Rear bottom member of a machine frame, left of a pedal opening.

- Datum: the inner face of the left rail's standing leg; distances run right. The rail's flat leg supports the first 37 mm. The pedal opening begins at 486 mm.
- The rear panel lies against it. M6 panel screws: at 19, 238 and 464 mm, 14 mm above the rail. Two M4 screws by the power cord: at 32 and 76 mm, 25 mm up.
- An M10 rest pin passes through it and the rail at 17 mm, 18 mm ahead of the panel.
- A belt case weighing up to 30 N hangs from two studs welded underneath, at 364 and 454 mm.
- The case's wall stands 30.5 mm ahead of the panel.
- Wet and dirty; 300 a year.

This member needs an upright face for the panel and a flat one for the rest pin and studs, so it is an angle. The belt case's wall limits the flat leg to 30 mm: 30 × 30 × 3 in S235 leaves half a millimetre. A rolled leg of this size may be 1 mm over, and would then foul the wall by half a millimetre, so an oversize edge is ground back to 30 mm beside the case.

The right end has no rail under it, because the pedal opening is there. Even without the panel's help, 30 N some 370 mm out from the rail gives 11 N m. An angle left free bends askew, which makes that about 21 MPa at the top of the upright leg, against S235's yield of 235 MPa. The length is 484 mm, which stops 2 mm short of the opening.

An 11 mm hole takes the rest pin directly over the rail, so the packed machine's weight does not bend the angle. Three 6.6 mm holes pass the panel screws to nuts welded behind. The two M4 holes are tapped in the 3 mm leg. It is sawn, ground where oversize, drilled, welded in and painted with the frame.

CAD program (CadQuery, mm):

```python
"""Long rear angle. X runs forward from the rear panel, Y up from the rail's flat leg,
and Z right from the machine's middle, which lies 364 mm right of the brief's datum."""

import cadquery as cq

CLEAR = {4: 4.5, 6: 6.6, 8: 9, 10: 11, 12: 13.5, 16: 17.5}
PUMP_X = 152
HALF = 370
SKIN = 3
INSIDE = HALF - SKIN
PANEL_T = 2
CUTOUT_W = 60
CORD_SCREWS = [(x, 243) for x in (-332, -288)]
SCREW_LOW = 232
PANEL_SCREW_X = (345, 200, 100, -126, -345)
FRAME_Z = 215
FRAME_Y = (PANEL_T, 800)
ANGLE = 30
ANGLE_T = 3
FRAME_IN = INSIDE - ANGLE_T
REST_X = 347
REST_Y = (20, 782)

start = -FRAME_IN
end = PUMP_X - CUTOUT_W / 2 - 2
screws = PANEL_SCREW_X

angle = (
    cq.Workplane("XY", origin=(0, 0, start))
    .polyline([(0, 0), (ANGLE, 0), (ANGLE, ANGLE_T), (ANGLE_T, ANGLE_T), (ANGLE_T, ANGLE), (0, ANGLE)])
    .close()
    .extrude(end - start)
)

rest_hole = (
    cq.Workplane("XZ")
    .center(REST_Y[0] - FRAME_Y[0], -REST_X)
    .circle(CLEAR[10] / 2)
    .extrude(-ANGLE_T)
)
panel_holes = (
    cq.Workplane("YZ")
    .pushPoints([(SCREW_LOW - FRAME_Z - ANGLE_T, x) for x in screws])
    .circle(CLEAR[6] / 2)
    .extrude(ANGLE_T)
)
cord_holes = (
    cq.Workplane("YZ")
    .pushPoints([(z - FRAME_Z - ANGLE_T, x) for x, z in CORD_SCREWS])
    .circle(4 / 2)
    .extrude(ANGLE_T)
)

result = angle.cut(rest_hole).cut(panel_holes).cut(cord_holes)
```
